- Holds the stator and both shaft bearings of a small drone's rotor motor. It turns at up to 14,000 rpm, lifts 1.45 N and reacts 13 mN m.
- Datum: the shaft axis, and the top plane of the arm.
- Arm: three pads 3.6 mm below the plane, on a 6 mm radius. M1.6 × 3 screws come up through 1.2 mm of plastic. The well round them has a radius of at least 8.5 mm at that height.
- Bearings: two, 2 × 4 × 2 mm, with 13 to 20 µm of radial play, part of which a press fit may take up. The lower one's outer face lies at −3.6 mm, the upper one's at +4.2 mm. The rotor's hub and a clip close on their inner rings.
- Stator: bore 6.04 mm, from +0.6 to +3.4 mm, bonded on. Its three leads run down into the well side by side, 1.15 mm apart, 5 mm from the axis and opposite one of the pads.
- Dry outdoor air, with dust.
- Two million a year.

Two bearings only 5.8 mm apart between centres must share one axis, or the shaft binds. I die-cast the base in aluminium A380, close to shape, and turn both bearing seats and the stator's seat in one chucking.

The seats are 3.99 mm for 4 mm rings, a light press. A 3.4 mm bore between them leaves a 0.3 mm shoulder for each outer ring. The tube is 6 mm across, so 1 mm of wall remains round the bearings. Below it the foot is wider and gives the stator a ledge at 0.6 mm.

Three lugs reach out to 7.8 mm, 0.7 mm or more clear of the well. A full disc would add mass and block the stator's leads, which pass between two lugs. They are 2.2 mm thick and tapped through; the screw enters 3 − 1.2 = 1.8 mm, five turns of 0.35 mm pitch. With 0.9 mm or more of metal beside each thread, that suits a load of 1.45 N.

The part in FreeCAD (millimetres):

```python
"""Motor base."""

import math

import FreeCAD as App
import Part
from FreeCAD import Vector

BASE_Z, BASE_SCREW_R, TUBE_D, TUBE_TOP, TUBE_WAIST = (-3.6, -1.4), 6, 6, 4.2, 3.4
STATOR_Z = (0.6, 3.4)
BEARING = (2, 4, 2)  # 672ZZ
BEARING_SEAT = BEARING[1] - 0.01


def slope(angle):
    return math.tan(math.radians(angle))


def lug_outline(z, inset=0):
    """A lug's outline at height z, with its edges moved in by inset."""
    x0, x1, y = inset, BASE_SCREW_R + 1.8 - inset, 1.8 - inset
    radius = 1.7 - inset
    cx, cy = x1 - radius, y - radius
    d = radius * math.sqrt(0.5)
    a, b = Vector(x0, -y, z), Vector(cx, -y, z)
    c, e = Vector(x1, -cy, z), Vector(x1, cy, z)
    f, g = Vector(cx, y, z), Vector(x0, y, z)
    return Part.Wire([
        Part.LineSegment(a, b).toShape(),
        Part.Arc(b, Vector(cx + d, -cy - d, z), c).toShape(),
        Part.LineSegment(c, e).toShape(),
        Part.Arc(e, Vector(cx + d, cy + d, z), f).toShape(),
        Part.LineSegment(f, g).toShape(),
        Part.LineSegment(g, a).toShape(),
    ])


def motor_base_casting():
    """Three lugs and the bearing tube"""
    low, high = BASE_Z
    height = STATOR_Z[0] - low
    body = Part.makeCone(7.6 / 2, 7.6 / 2 - height * slope(2), height, Vector(0, 0, low))
    tube = Part.makeCylinder(TUBE_D / 2, TUBE_TOP - STATOR_Z[0], Vector(0, 0, STATOR_Z[0]))
    lug = Part.makeLoft([lug_outline(low), lug_outline(high, (high - low) * slope(2))], True, True)
    lugs = [lug.rotated(Vector(0, 0, 0), Vector(0, 0, 1), angle) for angle in (0, 120, 240)]
    return body.multiFuse([tube] + lugs).removeSplitter()


low = BASE_Z[0]
height = TUBE_TOP - low
holes = [
    Part.makeCylinder(TUBE_WAIST / 2, height + 2, Vector(0, 0, low - 1)),
    Part.makeCylinder(BEARING_SEAT / 2, BEARING[2], Vector(0, 0, low)),
    Part.makeCylinder(BEARING_SEAT / 2, BEARING[2], Vector(0, 0, TUBE_TOP - BEARING[2])),
]
screw_hole = Part.makeCylinder(1.6 / 2, height + 2, Vector(BASE_SCREW_R, 0, low - 1))  # M1.6
holes += [screw_hole.rotated(Vector(0, 0, 0), Vector(0, 0, 1), angle) for angle in (0, 120, 240)]

base = motor_base_casting()
for hole in holes:
    base = base.cut(hole)

result = base.removeSplitter()
Part.show(result)
```
